A small ironless DC motor for a wafer aligner needs its outer shell. The shell returns the flux of a fixed two-pole magnet, round which the coil turns. Distances run back from the shell's front end.

- Front plate: spigot 23.03 mm across and 3.5 mm long, with its shoulder at 0.
- Magnet: 17 mm across, from 6 to 26 mm, about 0.19 mWb per pole.
- Coil: 22.5 mm across, from 4.1 to 29.6 mm, turning with 0.25 mm of air round it.
- Brush gear: from 31.5 mm on. Bare live corners reach 11.5 mm from the axis and need at least 0.5 mm of air.
- Brush cap: 26.6 mm across, front face at 37.8 mm. It is turned to the neutral line, then fixed for good. Four flats, 12.9 mm from the axis, have ledges at 38.6 mm.
- Bay: 36 mm round.
- Surroundings: 5 to 50 °C, wiped with isopropanol.
- Quantity: 2,000 a year.

The flux sets the wall. Each pole's 0.19 mWb splits two ways, and over about 30 mm of length a 2.5 mm wall sees 0.095 mWb/(30 × 2.5 mm²) = 1.3 T. Mild steel S235 carries that without saturating. The coil and its air gap need a 23 mm bore, so the outside is 28 mm, well inside the bay.

The shell is turned, then zinc plated against rust, with the seats masked. The front plate's spigot presses in with up to 0.03 mm of interference.

From 30.6 mm back, the bore opens to 24.5 mm. That leaves the live corners 0.75 mm of air; a straight 23 mm bore would all but touch them.

The cap sits in a 26.8 mm step. The rim round it is 0.6 mm thick and tapers to 0.3 mm at its end, so it can be staked by hand. Four lugs, 4 mm wide and 0.5 mm thick, are pressed over the cap's ledges once the neutral line is set.

The part in FreeCAD (millimetres):

```python
"""Motor housing. The magnet's return path; four lugs of its rim are staked over the brush cap."""

import FreeCAD as App
import Part
from FreeCAD import Vector

EDGE = 0.3
LOOSE = 0.2  # play of the brush cap in its step, on the diameter
MOTOR_D, HOUSING_L, RIM_TAPER = 28, 39.1, 1.2
HOUSING_BORE = 23
BRUSH_ROOM_D = 24.5
BRUSH_ROOM_L = 8.5
CAP_D = 26.6
CAP_FLAT = 0.4
STAKES = 4
CAP_SUNK = 1.3
STAKE_W = 4
STAKE_T = 0.5

staked = True

# Half section as (radius, z), from the bottom of the bore round to the outside
section = [
    (HOUSING_BORE / 2 + EDGE, 0),
    (MOTOR_D / 2 - EDGE, 0),
    (MOTOR_D / 2, EDGE),
    (MOTOR_D / 2, HOUSING_L - RIM_TAPER),
    (MOTOR_D / 2 - EDGE, HOUSING_L),
    ((CAP_D + LOOSE) / 2, HOUSING_L),
    ((CAP_D + LOOSE) / 2, HOUSING_L - CAP_SUNK),
    (BRUSH_ROOM_D / 2, HOUSING_L - CAP_SUNK),
    (BRUSH_ROOM_D / 2, HOUSING_L - BRUSH_ROOM_L),
    (HOUSING_BORE / 2, HOUSING_L - BRUSH_ROOM_L),
    (HOUSING_BORE / 2, EDGE),
]
points = [Vector(r, 0, z) for r, z in section]
profile = Part.Face(Part.makePolygon(points + points[:1]))
housing = profile.revolve(Vector(0, 0, 0), Vector(0, 0, 1), 360)

if staked:
    lug = Part.makeBox(CAP_FLAT + LOOSE, STAKE_W, STAKE_T,
                       Vector(CAP_D / 2 - CAP_FLAT, -STAKE_W / 2, HOUSING_L - STAKE_T))
    lugs = [lug.rotated(Vector(0, 0, 0), Vector(0, 0, 1), -90 + i * 360 / STAKES)
            for i in range(STAKES)]
    housing = housing.multiFuse(lugs).removeSplitter()

result = housing
Part.show(result)
```
